- Lower half of a one-button radio sender, worn in a stretch pouch on a hand strap.
- Datum: middle of the underside, x lengthwise, z up. The underside lies on the strap, so nothing may stand out.
- The pouch takes 80 x 30 x 11 mm, lid included.
- Cell: 32 x 20 x 5 mm, centred at x = -16, held by tape.
- Board: 31 x 21.5 x 1 mm, centred at x = 18.7, underside at z = 3, with 2.6 mm holes at (13.2, -7.6) and (31.2, 7.6). Its button at (15.2, 0) is pressed down with 2.6 N, often harder.
- The charging socket needs an opening 9 mm wide in the +x end, from z = 3.7 up.
- Lid: underside at z = 8.3, with posts for 2.2 mm screws over the board's holes. At the other end two toes, 6 mm wide, reach out to x = -35.85 at y = ±5.5, z = 5.5 to 6.7.
- 20,000 a year.

Cell and board end to end set the length, and the pouch wants it thin, so the case is an ABS tray of 72 x 25 mm, 8.3 mm high, with 1.2 mm walls and floor.

The board must not bend when someone thumps the button. It rests on two screw posts and three small ones, and one of the small posts stands right under the button.

Screws come from below, through case and board into the lid's posts, so one pair holds all three. Their heads sink into recesses 4.8 mm across and 2 mm deep, which keeps the underside flat on the strap and leaves 1 mm of plastic under the board.

There is no room for screws beside the cell. There the end wall has two windows of 6.3 x 1.5 mm for the lid's toes, formed by a slide in the mould. The charging opening is a notch from the rim, so it needs no slide.

The model, in build123d:

```python
"""Button case."""

import math
from build123d import *

DRAFT = 1
SLIGHT_DRAFT = 0.6
PLAY = 0.15
SMALL_CLEAR = 2.6
BIG_BOSS = 6
SMALL_BOSS = 4.8
CASE = (72, 25, 9.5)
CASE_WALL = 1.2
CASE_SKIN = 1.2
RADIO_X = 18.7
RADIO_Z = 3
RADIO_T = 1
HEAD_ROOM = 2
RADIO_SCREWS, RADIO_RESTS, BUTTON_X, USB_W = [(-5.5, -7.6), (12.5, 7.6)], [(-5.5, 8), (13, -8)], -3.5, 9
TOE_W, TOE_T, TOE_PITCH, TOE_DROP = 6, 1.2, 11, 1.6  # the lid's two toes hook into windows at the cell's end, and hold 70 N


def lean(height, draft=DRAFT):
    """How far a drafted face moves over that height."""
    return abs(height) * math.tan(math.radians(draft))


def pin(d, length, draft=SLIGHT_DRAFT):
    """A drafted round that is d across at z = 0 and narrows toward z = length."""
    cone = Solid.make_cone(d / 2, d / 2 - lean(length, draft), abs(length))
    return cone if length > 0 else cone.rotate(Axis.X, 180)


def pad(length, width, height, corner=0, draft=DRAFT):
    """A drafted block that has these sizes at z = 0 and narrows toward z = height."""
    with BuildPart(mode=Mode.PRIVATE) as block:
        with BuildSketch():
            RectangleRounded(length, width, corner) if corner else Rectangle(length, width)
        extrude(amount=abs(height), taper=draft)
    return block.part.solid() if height > 0 else block.part.solid().rotate(Axis.X, 180)


def posts(places, root, tip, d=BIG_BOSS):
    """Screw posts from the height root to the height tip."""
    return [pin(d + 2 * lean(tip - root, SLIGHT_DRAFT), tip - root).moved(Pos(x, y, root)) for x, y in places]


def bores(places, z0, z1, d):
    return [Solid.make_cylinder(d / 2, abs(z1 - z0), Plane((x, y, min(z0, z1)))) for x, y in places]


BUTTON_SCREWS = [(RADIO_X + x, y) for x, y in RADIO_SCREWS]


def toe_windows(reach):
    """The windows for the lid's toes, from inside the case's end wall outward."""
    return [Solid.extrude_taper(Plane((CASE_WALL + 0.3 - CASE[0] / 2, sy * TOE_PITCH / 2, CASE[2] - CASE_SKIN - TOE_DROP - TOE_T / 2 - PLAY), (0, 1, 0), (-1, 0, 0))
                                * Face.make_rect(TOE_W + 2 * PLAY, TOE_T + 2 * PLAY), (-reach, 0, 0), -DRAFT) for sy in (-1, 1)]


length, width, height = CASE
rim = height - CASE_SKIN
with BuildPart() as case:
    with Locations((0, 0, rim)):
        add(pad(length, width, -rim, 2))
        add(pad(length - 2 * CASE_WALL, width - 2 * CASE_WALL, CASE_SKIN - rim, 0.8), mode=Mode.SUBTRACT)
    add(posts([(RADIO_X + x, y) for x, y in (*RADIO_RESTS, (BUTTON_X, 0))], CASE_SKIN, RADIO_Z, 2.6))
    add(posts(BUTTON_SCREWS, CASE_SKIN, RADIO_Z, SMALL_BOSS + 2.6))
    add(bores(BUTTON_SCREWS, 0, HEAD_ROOM, SMALL_BOSS) + bores(BUTTON_SCREWS, 0, RADIO_Z, SMALL_CLEAR), mode=Mode.SUBTRACT)
    with Locations((length / 2, 0, rim)):
        add(pad(3 * CASE_WALL, USB_W, RADIO_Z + RADIO_T - 0.3 - rim), mode=Mode.SUBTRACT)
    add(toe_windows(2 * CASE_WALL), mode=Mode.SUBTRACT)

result = case.part
```
